- A robot's platform rises 50 mm round a fixed column. This part closes the gap that then opens over the column, so that no finger gets in before the platform comes down.
- Datum: lower edge of a 3 mm metal wall that lines the platform's notch. The wall is 20 mm high.
- Seen from above the wall is a U. Its outer face, away from the column, is 168 mm wide with 19 mm corner radii. Each leg runs 88 mm forward from the back of the U, up to a metal rim.
- The column's top is 23 mm below the datum when the platform is up. The wall's inner face clears the column by 3 mm all along the U.
- A fixed lid is 27 mm below the datum when it is down.
- If a finger is there anyway, the part must give way without hurting it.
- The outer face is painted and smooth. 300 a year.

Anything rigid here would make the trap that it should prevent, so the part is soft: EPDM sheet, 1.5 mm, which hangs straight but folds on a finger.

It hangs 23 mm below the wall. Raised, it reaches down to the height that the brief gives for the column's top, and only a 6 mm slit is left beside the column. Lowered, it stops 4 mm above the lid, so it doesn't crumple on each trip.

But so soft a lip only screens the gap. A finger that hooks under the raised wall pushes the rubber aside, and the metal wall then comes down and shears it against the column's edge. No lip that gives way can prevent this, so the column's designer is asked to raise its top by 25 mm, with the same outline. At full lift it then stands 25 - 23 = 2 mm above the wall's lower edge, and only the 3 mm clearance is left between them, too narrow for a finger. The lip fits the taller column as it is, and hangs in front of that clearance. With the lower column the lip alone doesn't keep fingers safe, so the platform mustn't run without the taller one.

It overlaps the wall by 14 of its 20 mm, which gives the adhesive a wide band. It sits on the wall's outer face, away from the column, and so can't rub on it.

The blank is a plain strip, 37 mm high and about 328 mm long, cut from plain sheet by laser. Double-sided tape made for EPDM goes on the upper 14 mm only, so that the hanging part isn't sticky. It is wrapped round the U by hand; the 19 mm corners are easy for this thickness. The ends stop 1 mm short of the rim. No mould is needed.

CAD program (build123d, mm):

```python
"""Apron lip. z = 0 is the lower edge of the wall; y runs forward, and the outer back face of the U is at y = 306."""

import math
from build123d import *

LENGTH = 800
RIM_T, APRON_T = 6, 3  # the welded rim carries a person who steps on a front corner
NOTCH_W, NOTCH_Y, NOTCH_R = 162, 309, 16
LIP_T, LIP_LAP, LIP_DROP = 1.5, 14, 23  # the lip's thickness, its overlap on the wall, and how far it hangs below the wall
X, Y, Z = Vector(1, 0, 0), Vector(0, 1, 0), Vector(0, 0, 1)


def strip(points, t, r):
    """Section of a bent sheet: t thick about the line through points, with the inside radius r at each corner."""
    p = [Vector(*q) for q in points]
    ways = [(b - a).normalized() for a, b in zip(p, p[1:])]
    left = [Z.cross(w) for w in ways]
    edges = [Edge.make_line(q - n * t / 2, q + n * t / 2) for q, n in ((p[0], left[0]), (p[-1], left[-1]))]
    for off in (-t / 2, t / 2):
        at = p[0] + left[0] * off
        for k in range(1, len(p) - 1):
            back = (r + t / 2) * math.tan(math.radians(ways[k - 1].get_angle(ways[k])) / 2)
            a, b = p[k] - ways[k - 1] * back + left[k - 1] * off, p[k] + ways[k] * back + left[k] * off
            edges += [Edge.make_line(at, a), Edge.make_tangent_arc(a, ways[k - 1], b)]
            at = b
        edges.append(Edge.make_line(at, p[-1] + left[-1] * off))
    return Face(Wire(edges))


def fold(points, t, r, along, span):
    """A bent strip, run along x (points are y, z), y (x, z) or z (x, y) over span."""
    plane = Plane.YZ if along is X else Plane.XZ if along is Y else Plane.XY
    extrude(Location(along * min(span)) * (plane * strip(points, t, r)), abs(span[1] - span[0]), dir=along)


x, y = NOTCH_W / 2 + APRON_T + LIP_T / 2, NOTCH_Y - APRON_T - LIP_T / 2
with BuildPart() as lip:
    fold([(x, LENGTH / 2 - RIM_T - 1), (x, y), (-x, y), (-x, LENGTH / 2 - RIM_T - 1)], LIP_T, NOTCH_R + APRON_T, Z, (-LIP_DROP, LIP_LAP))

result = lip.part
```
